- Closes the front opening of an outdoor robot's shell and holds its charging contacts and docking sensors.
- Datum: middle of the hatch's outer face, which leans back 8 degrees; u across, v up, in mm.
- Opening behind it: 286 x 261, its middle at v 2.5, with a flat ledge all round.
- M4 screws at (0, 140), (±114, 140), (±150, 101), (±150, 7), (±150, -87), (±114, -133), (0, -133); M3 at (±35, -141), (±104, -141).
- A foam ring presses outward with about 0.3 N per mm.
- Contact block 146 x 58 x 12: face upright, its middle at v -39 and 12 in front of the datum. Four 7 mm terminals pass behind it at ±45, ±13.5. Each has a 14 mm flange, 17 behind the block's face, that squeezes a 3 mm thick foam ring against the hatch's back.
- Infrared receivers, 8 mm, at (±104, 80), set back 4.
- Ultrasonic sensor, 16 mm, at (0, -99), its face 11.5 in front.
- Rain, sun, knocks. 60 a year.

At 60 a year one forming tool is enough, so I vacuum-form the hatch from 3.2 mm ABS, then rout, drill and paint it. The plate measures 314 x 294 mm and overlaps the opening by 14 mm, or 19 mm at the bottom, where the second row of screws sits. Its outer edge has a 1.5 mm bevel, because it lies on the shell.

The contact block must stand upright on a leaning plate. A boss grows out of the face with flanks drafted by 28 degrees, and a 12 mm deep pocket in it takes the block. The pocket's walls have 11 degrees of draft and close to about 1 mm round the block, 3 mm above the floor, where the bevel on its back edges is to begin.

The program draws a 3 mm wall, but 2.3 mm in the pocket, where the sheet thins. The mouth covers 9500 mm², the walls and floor 13300 mm², so the wall comes out at about 3.2 x 9500 / 13300 = 2.3 mm. In a tool made for 3 mm, the gap round the block would grow to about 1.5 mm, and the block's face would lie 0.7 mm too far back: the tool's pocket is therefore 0.7 mm shallower, and as much narrower on each side. Behind the thinner floor, the terminals' 3 mm foam rings would be squeezed by 0.3 mm instead of 1 mm, too little to keep the rain out. I ask their designer for rings 4 mm thick: the 2.7 mm between floor and flange squeeze them by 1.3 mm, about a third, as was meant for the thinner ones. Nor can the floor's corners form sharp, so they are rounded by 2 mm. On that radius a square-edged block would stand 0.5 mm off the floor. I ask the block's designer for a 3 mm bevel on its back edges, which clears it.

The receivers sit in shallow recesses, and the ultrasonic sensor on a round boss 11 mm high. Formed rims are rounded by 4.5 mm outside, which leaves 1.5 mm on the tool's own rims, over which the sheet is drawn. With 3.5 mm outside, the tool would keep only 0.5 mm, and so sharp a rim can thin or tear the sheet.

CAD program (CadQuery, mm):

```python
"""Front hatch."""

import math
import cadquery as cq


def grid(u, v, centre=(0, 0)):
    """Four points, u and v to each side of a centre."""
    return [(centre[0] + i * u, centre[1] + j * v) for i in (1, -1) for j in (-1, 1)]


def polar(r, degrees):
    return (r * math.cos(math.radians(degrees)), r * math.sin(math.radians(degrees)))


def both_sides(half):
    """Corners or points of one half, completed by their mirror image."""
    return [*half, *[(-c[0], *c[1:]) for c in reversed(half) if c[0]]]


def slope(degrees):
    return math.tan(math.radians(degrees))


CLEAR = {2.5: 2.9, 3: 3.4, 4: 4.5, 5: 5.5, 6: 6.6}  # clearance holes, ISO 273 medium
BONDED = 0.2
WALL = 3
POCKET_WALL = 2.3  # what the sheet thins to in the contact block's pocket
FORMED_R = 4.5  # of rims, outside; the tool's own keep 1.5
FLOOR_R = 2  # round the pocket's floor; the bevel asked for on the block clears it
DECK_Z = 475
DECK_Y = 285
LEAN = 8
HATCH_W, HATCH_H, HATCH_R, HATCH_DROP = 314, 294, 40, 155  # its centre lies HATCH_DROP down the end face
HATCH_SCREWS = both_sides([(0, 140), (114, 140), (150, 101), (150, 7), (150, -87), (114, -133), (0, -133)])
HEM_SCREWS = both_sides([(35, -141), (104, -141)])
HATCH_LIFT, HATCH_BEVEL = WALL, 1.5  # a rebate would lock the shell in its two-part mould, so the hatch lies on the shell's end, with a bevelled edge
DOCK_Y = -327
DOCK_Z = 285
CARRIER = (146, 58, 12)
STRIP_PITCH = 27
STRIP_SCREW_X = 45
STRIP_SCREWS = grid(STRIP_SCREW_X, STRIP_PITCH / 2)
TERMINAL_HOLE = 7.2
RECESS = (38, 17, 3.5)
FRONT_RECESSES = both_sides([(104, 80)])
SONAR_V = -99


def pad(w, h, r, z):
    """A sketch of a rectangle with corner radius r, at height z."""
    return cq.Sketch().rect(w, h).vertices().fillet(r).moved(cq.Location((0, 0, z)))


def discs(plane, d, depth, at):
    """Round cutters that go down from a plane."""
    return cq.Workplane(plane).pushPoints(at).circle(d / 2).extrude(-depth)


def hatch_outline(z, inset):
    return pad(HATCH_W - 2 * inset, HATCH_H - 2 * inset, HATCH_R - inset, z)


def dock_face():
    """The upright face of the charging boss, in the front hatch's own coordinates."""
    run, rise = polar(1, LEAN)
    front = cq.Plane(
        origin=(
            0,
            -(DECK_Y + HATCH_DROP * rise) - HATCH_LIFT * run,
            DECK_Z - HATCH_DROP * run + HATCH_LIFT * rise,
        ),
        xDir=(1, 0, 0),
        normal=(0, -run, rise),
    )
    origin = front.toLocalCoords(cq.Vector(0, DOCK_Y, DOCK_Z))
    return cq.Plane(origin=origin.toTuple(), xDir=(1, 0, 0), normal=(0, -rise, run))


LEVEL = cq.Plane.named("XY")
DOCK = dock_face()


def emboss(face, size, height, draft, inset, at=((0, 0),)):
    """A boss that falls away from a face or, with a negative height, the cutter of a pocket in it; size is width, length and corner radius at the face."""
    way = math.copysign(1, height)
    less = way * inset * slope(45 - draft / 2)
    sections = []
    for drop in (0, abs(height)):
        grow = way * drop * slope(draft) - less
        sections.append(pad(size[0] + 2 * grow, size[1] + 2 * grow, size[2] + grow, -inset - drop))
    solid = cq.Workplane("XY").placeSketch(*sections).loft().val()
    return cq.Workplane(face).pushPoints(at).eachpoint(lambda loc: solid.moved(loc))


def round_rims(part, face, height, spots, reach, r):
    """Rounds the edges at this height over a face that lie within reach of these spots."""

    def chosen(e):
        start, middle, end = [face.toLocalCoords(e.positionAt(t)) for t in (0, 0.5, 1)]
        flat = all(abs(p.z - height) < 1e-4 for p in (start, middle, end))
        return flat and any(math.hypot(middle.x - x, middle.y - y) < reach for x, y in spots)

    return part.edges().filter(chosen).fillet(r)


def hatch_skin(inset):
    """What lies under the hatch's outer face (z = 0), inset below it. At an inset of one wall it is the forming tool."""
    rim_r = FORMED_R - inset
    skin = cq.Workplane("XY", origin=(0, 0, -inset)).rect(HATCH_W + 20, HATCH_H + 20).extrude(inset - 30)
    skin = skin.cut(emboss(LEVEL, RECESS, -6, 5, inset, FRONT_RECESSES))
    skin = round_rims(skin, LEVEL, -inset, FRONT_RECESSES, 30, rim_r)

    w, h, t = CARRIER
    skin = skin.union(emboss(DOCK, (w + 22, h + 22, 15), 26, 28, inset))
    thinned = inset * (1 - POCKET_WALL / WALL)  # the tool's pocket is smaller by this all round
    pocket = (w + 5.4 - 2 * thinned, h + 5.4 - 2 * thinned, 10 - thinned)
    skin = skin.cut(emboss(DOCK, pocket, thinned - t, 11, inset))
    skin = round_rims(skin, DOCK, thinned - t - inset, [(0, 0)], 100, FLOOR_R + inset - thinned)
    skin = round_rims(skin, DOCK, -inset, [(0, 0)], 100, rim_r)

    sonar_r = 29 / 2 - inset * slope(42.5)
    skin = skin.union(
        cq.Workplane(
            obj=cq.Solid.makeCone(
                sonar_r + 12 * slope(5), sonar_r, 12, cq.Vector(0, SONAR_V, -1 - inset), cq.Vector(0, 0, 1)
            )
        )
    )
    return round_rims(skin, LEVEL, 11 - inset, [(0, SONAR_V)], 20, rim_r)


def hatch_blank():
    """The formed plate with its bevelled edge, and the holes for receivers and screws."""
    outline = (
        cq.Workplane("XY")
        .placeSketch(
            *[
                hatch_outline(z, inset)
                for z, inset in ((-30, 0), (-HATCH_BEVEL, 0), (0, HATCH_BEVEL), (30, HATCH_BEVEL))
            ]
        )
        .loft(ruled=True)
    )
    blank = hatch_skin(0).cut(hatch_skin(WALL)).intersect(outline)
    for d, points in [(8 + BONDED, FRONT_RECESSES), (CLEAR[4], HATCH_SCREWS), (CLEAR[3], HEM_SCREWS)]:
        blank = blank.cut(discs(LEVEL, d, 10, points))
    return blank


result = (
    hatch_blank()
    .cut(discs(DOCK, TERMINAL_HOLE, 20, STRIP_SCREWS))
    .cut(discs(cq.Plane(origin=(0, 0, 11)), 16 + BONDED, WALL, [(0, SONAR_V)]))
)
```
